Cables leave a fixed metal sleeve and enter a forearm that rolls ±180° around it. At that point they must not rub on the sleeve's tip. Design the liner that turns with the forearm.

Distances run from the forearm's joint face into the forearm.
- Forearm: seat Ø68 down to a shoulder at 12.15, then a hole Ø60 through to the inner wall at 15.
- A shaft seal is pressed into the same Ø68 seat, in front of your part; its back is at 9.65.
- Fixed sleeve: bore Ø50, tip at 11. The tip is Ø51.3 outside and widens at 20° per side toward the joint face.
- Cables: one Ø20 torch cable and four Ø6.5 leads, moving together at up to 330°/s.

Grease stays on the seal's other side. Warm, dry. 300 a year.

The cables should touch only something that turns with them, so the bush has to reach in over the sleeve's tip and be the narrower of the two. Its throat is Ø48 against the sleeve's Ø50, and a short cone opens toward the sleeve.

Around the tip the bush is bored to Ø54, with 1 mm of axial gap, so the fixed and turning parts don't meet. On the forearm side the mouth is rounded at 5 mm, because the cables bend away there. The mouth stands at 20 mm, which is 5 mm past the wall, so they don't reach the casting's edge.

A flange of Ø67.8 × 2.5 fills the space between shoulder and seal. The seal holds the bush in, so it needs no screws or glue. Acetal is kind to cable jackets, and the piece is turned from tube, 10.35 mm long.

The model, in CadQuery:

```python
"""J4 bush. Its axis is z, which runs into the forearm; the forearm's joint face is at z = 307."""

import cadquery as cq

LEAD_IN = 0.5
GLAND = {1.5: (2, 1.15), 2: (2.7, 1.5)}  # width and depth for an O-ring's cord: a quarter squeezed, three quarters full
J4_GEAR_OUT_Z = 34  # hollow cycloidal, size 10
COLLAR_X = (221, 273)
SLEEVE_D, SLEEVE_BORE, SLEEVE_END, SLEEVE_MOUTH = 55, 50, 318, 5
J4_BUSH_D, J4_BUSH_BORE, J4_BUSH_END, J4_BUSH_FLANGE = 60, 48, 327, (54, 2.5)  # turns with the forearm and its leads, and keeps them off the sleeve's tip; its flange lies behind the seal
J4_SEAL = (SLEEVE_D, 68, 8)
J4_FACE_RING = (69, 1.5)
CHAMFER = 0.3

J4_FACE = COLLAR_X[1] + J4_GEAR_OUT_Z
J4_SEAL_X = J4_FACE + GLAND[J4_FACE_RING[1]][1] + LEAD_IN + J4_SEAL[2]
J4_BUSH_X = J4_SEAL_X + J4_BUSH_FLANGE[1]

recess_r = J4_BUSH_FLANGE[0] / 2
flange_r = (J4_SEAL[1] - 0.2) / 2
body_r = (J4_BUSH_D - 0.2) / 2
bore_r = J4_BUSH_BORE / 2

result = (
    cq.Workplane("XZ")
    .moveTo(recess_r + CHAMFER, J4_SEAL_X)
    # flange
    .lineTo(flange_r - CHAMFER, J4_SEAL_X)
    .lineTo(flange_r, J4_SEAL_X + CHAMFER)
    .lineTo(flange_r, J4_BUSH_X - CHAMFER)
    .lineTo(flange_r - CHAMFER, J4_BUSH_X)
    # body
    .lineTo(body_r, J4_BUSH_X)
    .lineTo(body_r, J4_BUSH_END - CHAMFER)
    .lineTo(body_r - CHAMFER, J4_BUSH_END)
    # rounded mouth and bore
    .lineTo(bore_r + SLEEVE_MOUTH, J4_BUSH_END)
    .tangentArcPoint((-SLEEVE_MOUTH, -SLEEVE_MOUTH))
    .lineTo(bore_r, SLEEVE_END + 3.5)
    # room for the sleeve's tip
    .lineTo((SLEEVE_BORE + 1) / 2, SLEEVE_END + 1)
    .lineTo(recess_r, SLEEVE_END + 1)
    .lineTo(recess_r, J4_SEAL_X + CHAMFER)
    .close()
    .revolve(360, (0, 0), (0, 1))
)
```
